When a large robot turns too far on its base, a finger under its turning ring must meet a stop. Design that finger, 2,000 a year.

- Datum: the turning axis and the ring's underside.
- The ring offers four M16 screw holes on a 448 mm circle, at ±10° and ±30° from the finger's centre line.
- A drum of 410 mm diameter passes down inside the ring; stay clear of it.
- The finger travels through a channel in the base: outer wall at radius 328, floor 36 mm below the ring's underside, ceiling 22 above it. The ring's rim is at radius 243.
- It meets a flat pad of 36 mm diameter, centred at radius 295 and 7 mm below the underside, from either side.
- Load there: 47 kN whenever the drive pushes at its peak, and 177 kN once, in a crash. It must survive both.

The crash load settles the material. Where the finger leaves its plate, at radius 276, it is a round of about 39 mm. 177 kN on a lever of 19 mm bends it with 3.4 kN m, or about 580 MPa. Ductile iron would not stand that, so I use 42CrMo4, quenched and tempered. At 47 kN the same place sees about 150 MPa.

The piece is a curved plate about 21 mm thick with a finger some 49 mm thick. Milling that from a block wastes most of it, so it is sand-cast and only faced and drilled.

The plate's inner edge is at radius 207, 2 mm off the drum. Four low bosses touch the ring, so only they and the screw seats need facing, with 20 mm of steel under each screw head. The finger ends at radius 320, 8 mm short of the channel wall. It is round, so it meets the pad alike from both sides, and it is thickest where it meets the pad.

The part in CadQuery (millimetres):

```python
"""Stop dog."""

import math
import cadquery as cq

DRAFT = 1.5
CLEAR = 17.5  # M16
BARREL = 410
CASE_BOLTS = (16, 448, 18)
STOP_REACH = 320


def polar(r, angle):
    return r * math.cos(math.radians(angle)), r * math.sin(math.radians(angle))


def outline(points):
    """A sketch inside points (x, y) or (x, y, corner radius)."""
    corners = [p[:2] for p in points]
    sketch = cq.Sketch().polygon([*corners, corners[0]])
    for x, y, radius in (p for p in points if len(p) > 2):
        sketch = sketch.vertices(cq.selectors.NearestToPointSelector((x, y, 0))).fillet(radius).reset()
    return sketch


DOG_SCREWS = [polar(CASE_BOLTS[1] / 2, k * 180 / CASE_BOLTS[2]) for k in (3, 1, -1, -3)]
DOG_THICK = 20
PARTING = -8

half = [(*polar(207, 35), 6), (*polar(242, 35), 12), (*polar(246, 24), 150), (240, 58, 40), (276, 20)]
arc = outline([(x, -y, *r) for x, y, *r in half] + half[::-1]).circle(BARREL / 2 + 2, mode="s")

upper = cq.Workplane("XY", origin=(0, 0, PARTING)).placeSketch(arc).extrude(7, taper=2 * DRAFT)
lower = (
    cq.Workplane(cq.Plane((0, 0, PARTING), (1, 0, 0), (0, 0, -1)))
    .placeSketch(arc)
    .extrude(DOG_THICK - 6, taper=2 * DRAFT)
)

# screw bosses, faced at z = 0
bosses = cq.Workplane("XY", origin=(0, 0, -2)).pushPoints(DOG_SCREWS).circle(15).extrude(2, taper=DRAFT)

# the stop itself, round about the x direction
nose = (
    cq.Workplane("XY", origin=(0, 0, PARTING))
    .placeSketch(
        outline([(248, 0), (STOP_REACH, 0), (STOP_REACH, 23, 21), (288, 25, 30), (262, 13, 20), (250, 12)])
    )
    .revolve(360, (0, 0, 0), (1, 0, 0))
)

# screw holes, with their seats cut from the underside
underside = cq.Workplane(cq.Plane((0, 0, -DOG_THICK - 3), (1, 0, 0), (0, 0, -1)))
dog = (
    upper.union(lower)
    .union(bosses)
    .union(nose)
    .copyWorkplane(underside)
    .pushPoints(DOG_SCREWS)
    .cboreHole(CLEAR, 28, 3)
)

result = dog
```
